A spraying drone's pump is driven through a sealed can by a spinning magnet cup, and this part carries the motor over that can while a hand-tightened collar with a 46.6 mm bore holds both on. From the outer face of the can's 51 mm flange, the motor's face belongs at 31.5 mm, with two M3 threads at 12.5 mm radius and a 6 mm shaft, and the magnet cup turns between −1.5 and 28.5 mm, 37 mm across up to 24.5 mm and 12 mm beyond. Pump pressure of 1.7 bar acts on a 48 mm circle and pushes the can outward with about 310 N, which has to reach the collar through this part; 40,000 a year, splashed with crop chemicals.

The 310 N should pass straight from can to collar. A 2.5 mm flange, 51 mm across like the can's, lies between them and is only squeezed: the ring outside the collar's bore is about 340 mm², so it sees 0.9 MPa.

- Above the flange a 46 mm barrel passes through the collar and ends at 31.5 mm, where the motor sits.
- Its walls are 2.5 mm. Inside it is 41 mm wide at the mouth and narrows by 1° a side, which leaves at least 1.5 mm round the spinning cup.
- The end wall is also 2.5 mm, so its inner face lies 0.5 mm beyond the cup's end. It has an 8 mm hole for the shaft and two 3.4 mm holes for screws put in from inside, before the cup goes on.

PP-GF30 resists the splashes. With the barrel drafted one way inside and out, the part is moulded from its flange without slides.

The model, in CadQuery:

```python
"""Pump housing. Z runs outward along the shaft, and the outer face of the can's flange lies at Z = 42.5."""

import cadquery as cq

CLEAR = {3: 3.4, 4: 4.5, 5: 5.5, 6: 6.6}
DRAFT = 1
WALL = 2.5  # of the mouldings
SPIN_SHAFT = 6
CASING_END = 40
CAN_FLANGE = 51
HOUSING_D = 46
HOUSING_END = 74
PUMP_SCREW_R = 12.5

CAN_TOP = CASING_END + WALL
HOUSING_TOP = CAN_TOP + WALL

flange = cq.Workplane("XY").workplane(offset=CAN_TOP).circle(CAN_FLANGE / 2).extrude(WALL)
body = (
    cq.Workplane("XY")
    .workplane(offset=HOUSING_TOP)
    .circle(HOUSING_D / 2)
    .extrude(HOUSING_END - HOUSING_TOP, taper=DRAFT)
)
cavity = (
    cq.Workplane("XY")
    .workplane(offset=CAN_TOP)
    .circle(HOUSING_D / 2 - WALL)
    .extrude(HOUSING_END - WALL - CAN_TOP, taper=DRAFT)
)
shaft_hole = (
    cq.Workplane("XY")
    .workplane(offset=CAN_TOP)
    .circle(SPIN_SHAFT / 2 + 1)
    .extrude(HOUSING_END - CAN_TOP)
)
pump_screws = (
    cq.Workplane("XY")
    .workplane(offset=CAN_TOP)
    .polarArray(PUMP_SCREW_R, 0, 360, 2)
    .circle(CLEAR[3] / 2)
    .extrude(HOUSING_END - CAN_TOP)
)

result = flange.union(body).cut(cavity).cut(shaft_hole).cut(pump_screws)
```
